This piece joins a standard hobby servo's shaft to a 2 mm plastic link of a robot arm. Measure from the face that the link sits on. The servo's spline, 25 teeth on 5.9 mm, ends 2.9 mm below that face and begins 6.9 mm below it, where the servo's fixed boss starts. The shaft takes a 2.3x8 screw with a 4.4 mm head.

The link has an 8 mm centre hole and four screw positions on a 15 mm circle. Two opposite positions are opened up: one to a 3.3 mm round hole, the other to a radial slot 3.3 × 3.7 mm. Link screws are 2x6, with a 5.2 mm flange under the head.

Stall torque is 0.6 N m in both directions, and play at the joint shows up badly at the gripper. In one of its two places the piece also carries a flat turret floor, with 0.33 N m trying to tilt it. 8,000 a year.

PA6 is tough enough to press onto a metal or plastic spline and take tapping screws, and a two-plate mould forms the teeth directly.

The hub is 6.6 mm deep, stopping 0.3 mm above the servo's boss. Its socket is 3.7 mm deep and, above a short lead-in, grips 3.3 mm of spline with a 0.04 mm press. At stall the teeth see about 10 MPa. A 1.6 mm floor takes the centre screw, whose head sits in a recess.

Torque leaves through two hollow dowels, 3.34 mm across and 1.7 mm high, moulded round two of the screw holes. They carry 0.6 / 0.015 = 40 N each in shear, so the screws only clamp. The dowels stop short of the link's 2 mm thickness.

Lobes stand 2.5 mm behind the 2 mm plate, to 4.5 mm below the link's face, and enclose the screw tips. Four arms reach 20 mm, so the turret floor leans on a 40 mm span. The arms also have small 1.4 mm holes.

CAD program (FreeCAD, mm):

```python
"""Star horn."""

import math
import FreeCAD as App
import Part
from FreeCAD import Vector

WALL = 2
DRAFT = 0.5
LEAD_IN = 0.3
FORK_CLEAR = 2.4
M2_PILOT = 1.6
STD_BOSS = 8.1
STD_TOP = 12.1
STD_SPLINE_D, STD_TEETH = 5.9, 25
TOOTH_DEPTH = 0.25
PIVOT_PCD = 15
HORN_REACH, HORN_HUB_D, HORN_TOP = 20, 9.5, 15
HORN_HOLES = (12.5, 16)
HORN_RECESS_D, HORN_RECESS = 5.2, 1.3
HUB_GAP, SPLINE_PRESS = 0.3, 0.04
DOWEL_D, DOWEL_HEIGHT, DOWEL_PRESS = 3.3, 1.7, 0.04  # hollow dowels under the screws' flanges
DRIVE_LOBE = 4.2
LOBE_HEIGHT = 4.5
UP = Vector(0, 0, 1)
DOWN = Vector(0, 0, -1)


def around(radius, count, start=0, z=0):
    turns = [math.radians(start + 360 * k / count) for k in range(count)]
    return [Vector(radius * math.cos(t), radius * math.sin(t), z) for t in turns]


def spline_points(d, teeth, z):
    tips, roots = around(d / 2, teeth, 0, z), around(d / 2 - TOOTH_DEPTH, teeth, 180 / teeth, z)
    return [p for pair in zip(tips, roots) for p in pair]


def peg(d, height, draft=DRAFT, direction=UP):
    """A drafted round boss or core pin, d across at its root."""
    tip = d / 2 - height * math.tan(math.radians(draft))
    return Part.makeCone(d / 2, tip, height, Vector(0, 0, 0), direction)


def spline_hub(hub_d, height, socket_z, spline_d, teeth, recess_d, recess, hole_d):
    """Hub below a horn's plate: a socket that is a light press on the servo's spline (25T x 5.9), floor, and a recess for the centre screw."""
    hub = peg(hub_d, height, 1, DOWN)
    points = spline_points(spline_d - SPLINE_PRESS, teeth, socket_z)
    socket = Part.Face(Part.makePolygon(points + points[:1])).extrude(DOWN * height)
    lead_in = Part.makeCone(spline_d / 2 + 0.1, spline_d / 2 - TOOTH_DEPTH - 0.1, TOOTH_DEPTH + 0.2, Vector(0, 0, -height))
    hole = Part.makeCylinder(hole_d / 2, height, Vector(0, 0, -height))
    hollow = socket.multiFuse([lead_in, hole, peg(recess_d, recess, 1, DOWN)])
    return hub, hollow


def slot(length, width, z):
    x, r = length / 2, width / 2
    return Part.Wire([
        Part.LineSegment(Vector(-x, -r, z), Vector(x, -r, z)).toShape(),
        Part.Arc(Vector(x, -r, z), Vector(x + r, 0, z), Vector(x, r, z)).toShape(),
        Part.LineSegment(Vector(x, r, z), Vector(-x, r, z)).toShape(),
        Part.Arc(Vector(-x, r, z), Vector(-x - r, 0, z), Vector(-x, -r, z)).toShape(),
    ])


def screw_lobes(width):
    tip = width - 2 * (LOBE_HEIGHT - WALL) * math.tan(math.radians(1))
    lobe = Part.makeLoft([slot(PIVOT_PCD, width, -WALL), slot(PIVOT_PCD, tip, -LOBE_HEIGHT)], True, True)
    return lobe.fuse(lobe.rotated(Vector(0, 0, 0), UP, 90)).removeSplitter()


def hub_dowels():
    """Two hollow dowels, which their screws draw into the link as a light press: they centre it, clock it and carry the torque in shear without play"""
    dowel = peg(DOWEL_D + DOWEL_PRESS, DOWEL_HEIGHT)
    rim = [e for e in dowel.Edges if e.CenterOfMass.z > DOWEL_HEIGHT - 0.01]
    dowel = dowel.makeChamfer(LEAD_IN, rim)
    return [dowel.translated(p) for p in around(PIVOT_PCD / 2, 2)]


hub, hollow = spline_hub(HORN_HUB_D, HORN_TOP - STD_BOSS - HUB_GAP, STD_TOP - HORN_TOP, STD_SPLINE_D, STD_TEETH, HORN_RECESS_D, HORN_RECESS, FORK_CLEAR)
lobes, dowels = screw_lobes(DRIVE_LOBE), hub_dowels()

outline = Part.Wire([
    Part.LineSegment(Vector(0, -4.6, 0), Vector(HORN_REACH - 2, -2, 0)).toShape(),
    Part.Arc(Vector(HORN_REACH - 2, -2, 0), Vector(HORN_REACH, 0, 0), Vector(HORN_REACH - 2, 2, 0)).toShape(),
    Part.LineSegment(Vector(HORN_REACH - 2, 2, 0), Vector(0, 4.6, 0)).toShape(),
    Part.LineSegment(Vector(0, 4.6, 0), Vector(0, -4.6, 0)).toShape(),
])
arm = Part.Face(outline).extrude(DOWN * WALL)
horn = arm.multiFuse([arm.rotated(Vector(0, 0, 0), UP, a) for a in (90, 180, 270)]).removeSplitter()
corners = [e for e in horn.Edges
           if e.BoundBox.ZLength > WALL / 2 and math.hypot(e.CenterOfMass.x, e.CenterOfMass.y) < PIVOT_PCD / 2]
horn = horn.makeFillet(2, corners)
horn = horn.cut([Part.makeCylinder(0.7, WALL + 2, p) for r in HORN_HOLES for p in around(r, 4, 0, -WALL - 1)])

horn = horn.multiFuse([hub, lobes] + dowels).removeSplitter()
horn = horn.cut(hollow)
horn = horn.cut([Part.makeCylinder(M2_PILOT / 2, 2 * LOBE_HEIGHT + 2, p) for p in around(PIVOT_PCD / 2, 4, 0, -LOBE_HEIGHT - 1)])

result = horn.removeSplitter()
Part.show(result)
```
